- Datum: inner face of the cylinder's rear cap, z forward, in mm.
- The part drives a gripper's rod both ways in a 32 bore, at up to 6 bar and 60 cycles a minute.
- Rod: 9.94 across, with a 30 degree lead-in 0.7 long that leaves its end face 9.1 across; that face is at z 6.2 when retracted. Stroke 4.8 forward, ended by this part on a fixed boss 17 across whose face is at z 13. Round the boss the bore is 31.7, its floor at z 18.2.
- The retracted stop is elsewhere; this part must not touch the cap.
- M5 bolt from the rear, clamping with 2,500 N: head 8.5 across and 5 high, its edges chamfered 0.4, with an O-ring of 1.5 cord round it. The cap has a recess 11 across and 1.5 deep for the head.
- Two-lobed seal for a 24 groove root, 2.4 wide.
- Split rubber magnet ring 31 x 20.6 x 4, for position switches.
- Air enters through 1 mm holes at z 1 and z 17.
- The rod passes on some side load.
- Wanted: 1,000 a year.

Everything here is round, so the piston is turned from 6061-T6 bar: land, grooves and rod seat in one chucking, then the rear in soft jaws. Hard anodising gives it a running surface.

It is 12 mm long. The front is bored 17.6 mm wide and 4.3 mm deep, so it nests over the boss, and the floor of that bore meets the boss after 4.8 mm. When retracted the rear face stands 0.5 mm off the cap.

The rod's end sits in a 10 mm seat, 2 mm deep. A web 2 mm thick lies between it and the bolt's head, which bears on about 23 mm²: 2,500 / 23 = 110 MPa, well within the alloy's strength. The 8.6 mm head bore is also the O-ring's sealing face.

Seal and magnet have a groove each. The land between them, 31.92 mm across and 2 mm long, takes the side load. The end flanges are only 31.2 mm, so air can pass from the ports.

The model, in build123d:

```python
"""Piston. z = 0 is its rear face, which stands at the brief's z 0.5 when retracted; z points forward."""

import math
from build123d import *

BREAK = 0.2  # broken edges
LEAD = 0.4  # lead-in chamfers
SEAL_LEAD = 0.7  # length of the 30 degree lead-ins that seals pass
BORE_D = 32  # H7
CLIP_LEAD = 0.5  # belongs to the cylinder; shapes nothing here
ROD_BORE_D = 10
PISTON_D, FLANGE_D, PISTON_H = BORE_D - 0.08, 31.2, 12  # the middle land, 2 long, guides; the end flanges let the air past
PISTON_PAD_D, PISTON_PAD_H = 20, 0.3
SEAL_ROOT_D, SEAL_Z, SEAL_GROOVE_W = 24, 1.5, 3.2
MAGNET_ROOT_D, MAGNET_Z, MAGNET_GROOVE_W = 20.5, 6.7, 4.1
PISTON_GROOVES = ((SEAL_ROOT_D, SEAL_Z, SEAL_GROOVE_W), (MAGNET_ROOT_D, MAGNET_Z, MAGNET_GROOVE_W))
NEST_D, NEST_Z, ROD_SEAT_Z = 17.6, 7.7, 5.7
HEAD_BORE_D, HEAD_BORE_DEPTH, BOLT_HOLE_D = 8.6, 3.7, 5.5
SEAL_LEAD_R, CLIP_LEAD_R = (length * math.tan(math.radians(30)) for length in (SEAL_LEAD, CLIP_LEAD))

land, flange, head, seat = PISTON_D / 2, FLANGE_D / 2, HEAD_BORE_D / 2, ROD_BORE_D / 2
with BuildPart() as piston:
    with BuildSketch(Plane.XZ):
        Polygon((head + SEAL_LEAD_R, 0), (PISTON_PAD_D / 2, 0), (PISTON_PAD_D / 2 + PISTON_PAD_H, PISTON_PAD_H), (flange - BREAK, PISTON_PAD_H), (flange, PISTON_PAD_H + BREAK),
                (flange, SEAL_Z), (land, SEAL_Z + SEAL_GROOVE_W), (land, MAGNET_Z), (flange, MAGNET_Z + MAGNET_GROOVE_W),
                (flange, PISTON_H - LEAD), (flange - LEAD, PISTON_H), (NEST_D / 2 + LEAD, PISTON_H), (NEST_D / 2, PISTON_H - LEAD), (NEST_D / 2, NEST_Z),
                (seat + LEAD, NEST_Z), (seat, NEST_Z - LEAD), (seat, ROD_SEAT_Z), (BOLT_HOLE_D / 2, ROD_SEAT_Z),
                (BOLT_HOLE_D / 2, HEAD_BORE_DEPTH), (head, HEAD_BORE_DEPTH), (head, SEAL_LEAD), align=None)
        for root, z, width in PISTON_GROOVES:
            with Locations((root / 2, z)):
                Rectangle(land, width, align=Align.MIN, mode=Mode.SUBTRACT)
    revolve(axis=Axis.Z)

result = piston.part
```
